- The piston rod of a cylinder that lifts a rock breaker's boom. Two cylinders per machine, 80 rods a year.
- Stroke 880 mm; 2,405 mm from pin to pin when fully out.
- One end seats in the piston, which has a 45 mm web with a 39 mm hole through it. The piston must stay clamped under a pull of 137 kN.
- The other end is welded to an eye with a centring dowel of 24.8 x 6 mm. The two end faces are 1,200 mm apart.
- Push: 203 kN at relief pressure, 259 kN if a holding valve has to open.
- Rock dust and splinters strike the surface, and a polyurethane seal runs on it.
- The shop's lathe takes 1 m between centres. It can drill and tap bar ends.

Buckling sets the diameter. Treated as a plain bar over the full 2,405 mm, a 69.8 mm rod buckles at 409 kN, twice the 203 kN push and 1.6 times the 259.

At 1,200 mm it is too long for the lathe, so it has no turned stud. It is sawn from bright C45 bar and tapped M36 x 2 for a bolt through the piston. The thread begins 30 mm down, below a 39 mm counterbore. With the piston's web that gives the bolt a long free length to stretch, so it keeps its clamping force under shocks.

C45 takes induction hardening against dents; chrome over it resists rust and suits the seal. The ends stay soft for threading and welding. Even a soft end of C45 hardens and can crack beside a cold weld, so it is preheated to about 250 °C, welded to the eye with low-hydrogen filler and cooled slowly. A 25 mm hole, 7 mm deep, takes the eye's dowel. A slim lead-in, 0.45 x 3 mm, helps the rod into the piston's socket.

The model, in CadQuery:

```python
"""Lift rod. z = 0 is the end on which the piston is clamped."""

import cadquery as cq

THREAD = {8: (1.25, 9, 13, 5.3, 6.8, 13, 6), 10: (1.5, 11, 16, 6.4, 8.4, 16, 8), 12: (1.75, 13, 18, 7.5, 10.8, 18, 10), 16: (2, 17.5, 24, 10, 14.8, 24, 14), 20: (2.5, 22, 30, 12.5, 18, 30, 17),
          30: (2, 33, 46, 18.7, 25.6, 45, 22), 36: (2, 39, 55, 22.5, 31, 54, 27)}
CLEAR = {d: row[1] for d, row in THREAD.items()}
DRILL_POINT = 118
LARGE = dict(bore=101.6, tube=120.65, rod=69.85, head=146, pin=70, eye=68, neck=100, neck_w=84, bolt=36, washer=66, recess=70)
LIFT = dict(size=LARGE, closed=1525, stroke=880, pipe=630, cap_pipe=0)
CAP_L = 70
CAP_SPIGOT = 10
DOWEL_D = 25
DOWEL_HOLE = 7
PISTON_WEB = 45
ROD_GRIND = 0.06
ROD_CLEAR = 30
ROD_THREAD = 85
ROD_LEAD = (0.45, 3)


def tapped(body, face, d, depth, pitch=None):
    """A blind thread in the middle of a face, over its core hole."""
    pitch = pitch or THREAD[d][0]
    body = body.faces(face).workplane().hole(d, depth)
    return body.faces(face).workplane().hole(d - pitch, depth + 3 * pitch)


def rod_length(ram):
    return ram["closed"] - 2 * ram["size"]["neck"] - CAP_L - CAP_SPIGOT - PISTON_WEB


ram = LIFT
bolt = ram["size"]["bolt"]

r, length = (ram["size"]["rod"] - ROD_GRIND) / 2, rod_length(ram)
rod = (
    cq.Workplane("XZ")
    .polyline([(0, 0), (r - ROD_LEAD[0], 0), (r, ROD_LEAD[1]), (r, length), (0, length)])
    .close()
    .revolve(360, (0, 0, 0), (0, 1, 0))
)
rod = tapped(rod, "<Z", bolt, ROD_THREAD)
rod = (
    rod.faces("<Z").workplane().hole(CLEAR[bolt], ROD_CLEAR)
    .faces("<Z").workplane(offset=-ROD_CLEAR).cskHole(bolt, CLEAR[bolt], DRILL_POINT, ROD_CLEAR)
    .faces(">Z").workplane().hole(DOWEL_D, DOWEL_HOLE)
)

result = rod
```
